The corner posts of a shelving unit end at the height of the top shelf, where children and dusters reach them, and this piece closes the open tube. The tube is 50 mm outside and 48 mm inside, sawn square and already powder-coated off-white. Bore and plug together may stray by 0.2 mm a side. The cap is pushed in at the factory without glue, must not come off in the fingers, and should leave nothing sharp. It may stand up to 40 mm above the tube. There are four on each unit, so 12,000 a year.

A half-ball of 25 mm radius continues the tube's outside and has no edge to catch on. It is injection-moulded in off-white ABS, so it needs no painting. The inside is cored to a 3 mm wall, which avoids a thick lump that would sink.

Below the shoulder, a 16 mm skirt enters the bore with 0.5 mm of clearance a side. Six narrow upright ribs stand 0.25 mm proud of the bore and are crushed as the cap is pressed in. The parts can stray by 0.2 mm, so in the widest bore only 0.05 mm a side is left to grip; whether that resists fingers has to be tested.

The last 3 mm of each rib slopes back into the skirt as a lead-in. Skirt and rib flanks have 1° of draft, and everything leaves the mould along the axis, without slides.

The model, in FreeCAD:

```python
"""Cap. The shoulder lies at z = 0."""

from math import radians, sqrt, tan

import FreeCAD as App
import Part
from FreeCAD import Vector

POST_D = 50
POST_WALL = 1
POST_R, BORE_R = POST_D / 2, POST_D / 2 - POST_WALL
PLUG_WALL = 3
DRAFT = tan(radians(1))
SHOULDER_ROUND = 0.5
SKIRT_R, WELL_R = BORE_R - SHOULDER_ROUND, POST_R - PLUG_WALL
RIBS, RIB_CREST, RIB_FLANK, RIB_LEAD, RIB_R = 6, 0.3, 0.8, 3, BORE_R + 0.25  # the cap's ribs are crushed
CAP_SKIRT = 16


def skirt(length, outside):
    """Hangs below z = 0, in the bore of a post; outside is its profile from the shoulder down."""
    bulge = SHOULDER_ROUND * sqrt(0.5)
    profile = [
        (SKIRT_R, -SHOULDER_ROUND),
        *outside,
        (WELL_R + length * DRAFT, -length),
        (WELL_R, 0),
        (BORE_R, 0),
    ]
    points = [Vector(x, 0, z) for x, z in profile]
    arc = Part.Arc(points[-1], Vector(BORE_R - bulge, 0, bulge - SHOULDER_ROUND), points[0])
    wire = Part.Wire(Part.makePolygon(points).Edges + [arc.toShape()])
    return Part.Face(wire).revolve(Vector(0, 0, 0), Vector(0, 0, 1), 360)


def crush_rib():
    """Its crest is straight, its flanks have draft, and its end runs out into the skirt as a lead-in."""
    root = WELL_R + SHOULDER_ROUND
    sections = []
    for depth, crest in ((0, RIB_R), (CAP_SKIRT - RIB_LEAD, RIB_R), (CAP_SKIRT, SKIRT_R - SHOULDER_ROUND)):
        half = RIB_CREST / 2 + (CAP_SKIRT - depth) * DRAFT
        points = [(root, -half - RIB_FLANK), (crest, -half), (crest, half), (root, half + RIB_FLANK)]
        sections.append(Part.makePolygon([Vector(x, y, -depth) for x, y in points + points[:1]]))
    return Part.makeLoft(sections, True, True)


dome = Part.makeSphere(POST_R, Vector(0, 0, 0), Vector(0, 0, 1), 0, 90, 360)
cap = dome.cut(Part.makeSphere(WELL_R))
cap = cap.fuse(skirt(CAP_SKIRT, [(SKIRT_R - CAP_SKIRT * DRAFT, -CAP_SKIRT)])).removeSplitter()
rib = crush_rib()
for i in range(RIBS):
    cap = cap.fuse(rib.rotated(Vector(0, 0, 0), Vector(0, 0, 1), i * 360 / RIBS))

result = cap.removeSplitter()
Part.show(result)
```
